- Two uprights stand at the back of a delivery robot. This part ties them together and carries the rear cover and a bundle of cables.
- Datum: x rearward from the drive axle, y from the middle, in mm.
- Uprights: rear faces at x 145, M4 threads at y ±156, outer sides at y ±166.
- Rear cover: seats at x 205, M4 screws at y ±90, put in from behind.
- Cables: a 20 mm bundle runs upright at x 189.5, y 118. Its clip is held by an M4 screw at y 101. The cargo bay ends at x 147.
- Somebody leans on the rear cover: 80 N on one of these, through the cover's two seats.
- Dry, hidden, indoors. Used at two heights, so 6,000 a year.

The cover's seats lie 60 mm behind the uprights, and the cables need the space between. A straight bar with two spacers would do, but a strip bent four times is one piece: feet on the uprights, legs rearward, and a face at x 205. The legs stand at y ±136, outside the bundle and its clip.

I cut it from 4 mm S235, 24 mm high, and zinc plate it. Each cover seat brings 40 N, 66 mm inside the upright's screw: 2,640 N mm. At a tapped hole 20 mm of height remain, so the stress is 2,640 / (20 × 4² / 6) = 50 MPa.

The 4 mm also takes the M4 threads for cover and clip directly. That matters because nobody can hold a nut behind the bar once the bay is in. The feet have plain 4.5 mm holes.

CAD program (CadQuery, mm):

```python
"""Rear bar. Braces the rear uprights, and carries the rear shell and the trunk."""

import cadquery as cq

SIDES = (-1, 1)
CLEAR = {3: 3.4, 4: 4.5, 5: 5.5, 6: 6.6, 8: 9, 10: 11}  # clearance holes by thread
REAR_BAR_X = 205
REAR_SCREW_Y = 90
BAR = 20
UPRIGHT_X = 135
UPRIGHT_Y = 156
OUTER_Y = UPRIGHT_Y + BAR / 2
REAR_BAR_T = 4
CLIP_Y = 101

foot, face, leg = UPRIGHT_X + (BAR + REAR_BAR_T) / 2, REAR_BAR_X - REAR_BAR_T / 2, UPRIGHT_Y - 20
h = REAR_BAR_T / 2

bar = (
    cq.Workplane("XY")
    .polyline([
        (foot - h, -OUTER_Y),
        (foot - h, -leg + h),
        (face - h, -leg + h),
        (face - h, leg - h),
        (foot - h, leg - h),
        (foot - h, OUTER_Y),
        (foot + h, OUTER_Y),
        (foot + h, leg + h),
        (face + h, leg + h),
        (face + h, -leg - h),
        (foot + h, -leg - h),
        (foot + h, -OUTER_Y),
    ])
    .close()
    .extrude(12, both=True)
)

# bent at an inside radius of one thickness
bar = bar.edges("|Z exc (<X or >X or <Y or >Y)").fillet(REAR_BAR_T)
bar = bar.edges("(|Z and (<X or >X)) exc (<Y or >Y)").fillet(2 * REAR_BAR_T)

upright_holes = (
    cq.Workplane("YZ")
    .pushPoints([(s * UPRIGHT_Y, 0) for s in SIDES])
    .circle(CLEAR[4] / 2)
    .extrude(300)
)
face_holes = (
    cq.Workplane("YZ")
    .pushPoints([(y, 0) for y in (-REAR_SCREW_Y, REAR_SCREW_Y, CLIP_Y)])
    .circle(4 / 2)
    .extrude(300)
)

result = bar.cut(upright_holes).cut(face_holes)
```
